Please close the right side of the hinge tower on our stir-fry machine. The datum is the hinge axis: u to the rear, v up, w to the right from the tower's middle.

The tower's open rim lies at w 56.5. Its outline, which draft makes 0.36 smaller at the rim, is a nose of R21.5 about the axis, a back of R100 about (0, -78.5), a hollow throat of R60 about (-71, -40), a front at u -11 and a foot at v -124.5, where it stands on a foam gasket. The gasket is a closed ring on the deck, 4 mm thick and squeezed to 2.45. Inside it the drive's steel foot, 4 mm thick, lies on the deck from u 6 to 76 and out to w 54.5. Four bosses with 2.5 mm pilot holes stand at (41, 0), (-5.5, -34), (82, -107) and (-2, -108). The gear drive inside reaches w 55.5.

The cover sees steam, grease and wet cloths, and no load beyond a hand's push. Damp air and water that get into the tower must find a way out near the foot. Yearly need: 3,000.

A flat plate 2.5 mm thick is enough for a hand's push, and its inner face at w 56.5 clears the drive by 1 mm. I mould it in PA6-GF30, which stands grease and damp. The sprue sits on the inner face, where its mark is hidden.

The outline is the tower's, drawn in by 0.4 mm so that no edge stands proud of the rim. The edge has 2 degrees of draft and a 1.2 mm round outside; the foot stays square on the gasket.

The four holes are 3.2 mm for 2.9 mm tapping screws. They keep a 1.2 mm land and then open at 90 degrees, so the heads sink in and a cloth doesn't catch.

Three 3 mm vents stand 11 mm above the foot. A notch 8 wide and 3.5 high in the lower edge, at u 1, drains the tower onto the deck. It needs a gap in the gasket under it, which I ask of the gasket's designer: 8 wide, from u -3 to 5 on the right side, through the foam down to the deck. Over a closed ring the foam would be the notch's sill, and water would stand 2.45 mm deep inside, and up to 4 where the foam springs back, before any ran out. At u 1 the notch ends 1 mm in front of the steel foot, which further back would stand in the water's way. The grommets in the deck stand 8 mm high, so a spill that enters there runs out again.

The model, in build123d:

```python
"""Right cover. Three vents stand above its foot.

x is u and y is v, from the hinge axis; z runs to the right from the inner face, which lies at w 56.5.
"""

import math
from build123d import *

DECK = 141
HINGE_Z = 268
NOSE_R, BACK_R, THROAT_R, TOWER_FRONT = 21.5, 100, 60, -11
SIDE_T = 2.5
DECK_V = DECK - HINGE_Z
FOAM_T = 2.45
SIDE_HOLE, SIDE_LAND = 3.2, 1.2
SIDE_SCREWS = [(41, 0), (-5.5, -34), (82, -107), (-2, -108)]
SIDE_VENTS, SIDE_VENT_D = [(u, -113.5) for u in (28, 51.5, 75)], 3
DRAIN_U, DRAIN_W, DRAIN_H = 1, 8, 3.5  # in front of the drive's foot, over the gap in the gasket
CUT = Mode.SUBTRACT
MIDDLE = [(0, 0)]


def polar(r, angle, about=(0, 0)):
    return (about[0] + r * math.cos(math.radians(angle)), about[1] + r * math.sin(math.radians(angle)))


def rounded(before, corner, after, radius):
    """Start, middle and end of the arc that rounds a corner."""
    a, b = (before - corner).normalized(), (after - corner).normalized()
    half = math.radians(a.get_angle(b)) / 2
    run = radius / math.tan(half)
    return corner + a * run, corner + (a + b).normalized() * (radius / math.sin(half) - radius), corner + b * run


def figure(*corners):
    """A flat face through corners (x, y), or (x, y, radius) where one is rounded."""
    points = [Vector(*c[:2]) for c in corners]
    turns = [rounded(points[k - 1], p, points[(k + 1) % len(points)], c[2]) if len(c) > 2 else (p,) for k, (p, c) in enumerate(zip(points, corners))]
    edges = []
    for turn, following in zip(turns, turns[1:] + turns[:1]):
        if len(turn) == 3:
            edges.append(Edge.make_three_point_arc(*turn))
        if (following[0] - turn[-1]).length > 1e-6:
            edges.append(Edge.make_line(turn[-1], following[0]))
    return Face(Wire(edges))


def oblong(x0, x1, y0, y1, radius=0):
    return figure(*[(x, y, radius) if radius else (x, y) for x, y in ((x0, y0), (x1, y0), (x1, y1), (x0, y1))])


def prism(shape, z0, z1, draft=0, mode=Mode.ADD):
    """Extrudes a sketch from z0 to z1; with draft it narrows toward z1."""
    for face in shape.faces():
        face = face if face.normal_at().Z * (z1 - z0) > 0 else -face
        extrude(Pos(0, 0, z0) * face, abs(z1 - z0), dir=(0, 0, z1 - z0), taper=draft, mode=mode)


def block(x0, x1, y0, y1, z0, z1, radius=0, draft=0, mode=Mode.ADD):
    prism(oblong(x0, x1, y0, y1, radius), z0, z1, draft, mode)


def post(d, z0, z1, at=MIDDLE, draft=0, mode=Mode.ADD, on=Plane.XY):
    """Round posts, d across at z0; with draft they narrow toward z1."""
    top = d / 2 - abs(z1 - z0) * math.tan(math.radians(draft))
    frames = [Plane(on.from_local_coords((x, y, z0)), on.x_dir, on.z_dir * math.copysign(1, z1 - z0)) for x, y in at]
    add([Solid.make_cone(d / 2, top, abs(z1 - z0), f) if draft else Solid.make_cylinder(d / 2, abs(z1 - z0), f) for f in frames], mode=mode)


def hole(d, z0, z1, at=MIDDLE, draft=0, on=Plane.XY):
    post(d, z0, z1, at, draft, CUT, on)


def turned(*corners, at=MIDDLE, mode=Mode.ADD):
    """Revolves a half section (radius, z) about the z axis."""
    solid = Solid.revolve(Plane.XZ * figure(*corners), 360, Axis.Z)
    add([Pos(x, y) * solid for x, y in at], mode=mode)


TOWER_FOOT = DECK_V + FOAM_T


def tower_side(inset, foot):
    """The tower seen along the hinge: nose, back and throat, drawn in by inset."""
    nose, back, throat = NOSE_R - inset, BACK_R - inset, THROAT_R + inset
    back_at = (0, NOSE_R - BACK_R)
    swing = math.degrees(math.acos((THROAT_R - TOWER_FRONT) / (THROAT_R + NOSE_R)))
    throat_at = polar(THROAT_R + NOSE_R, 180 + swing)
    heel = polar(back, math.degrees(math.asin((foot - back_at[1]) / back)), back_at)
    toe, chin = (TOWER_FRONT + inset, foot), polar(nose, 180 + swing)
    return Face(Wire([
        Edge.make_line(toe, heel), Edge.make_three_point_arc(heel, polar(back, 30, back_at), (0, nose)),
        Edge.make_three_point_arc((0, nose), (-nose, 0), chin), Edge.make_three_point_arc(chin, polar(throat, swing / 2, throat_at), polar(throat, 0, throat_at)),
        Edge.make_line(polar(throat, 0, throat_at), toe)]))


with BuildPart() as cover:
    prism(tower_side(0.4, TOWER_FOOT - 1), 0, SIDE_T, 2)
    split(bisect_by=Plane.ZX.offset(TOWER_FOOT))
    fillet(cover.faces().sort_by(Axis.Z)[-1].edges().filter_by(lambda edge: edge.center().Y > TOWER_FOOT + 1), 1.2)
    turned((0, 0), (SIDE_HOLE / 2, 0), (SIDE_HOLE / 2, SIDE_LAND), (SIDE_HOLE / 2 + SIDE_T - SIDE_LAND, SIDE_T), (0, SIDE_T), at=SIDE_SCREWS, mode=CUT)
    hole(SIDE_VENT_D, 0, SIDE_T, SIDE_VENTS)
    block(DRAIN_U - DRAIN_W / 2, DRAIN_U + DRAIN_W / 2, TOWER_FOOT - DRAIN_H, TOWER_FOOT + DRAIN_H, SIDE_T, 0, 1.5, 2, CUT)

result = cover.part
```
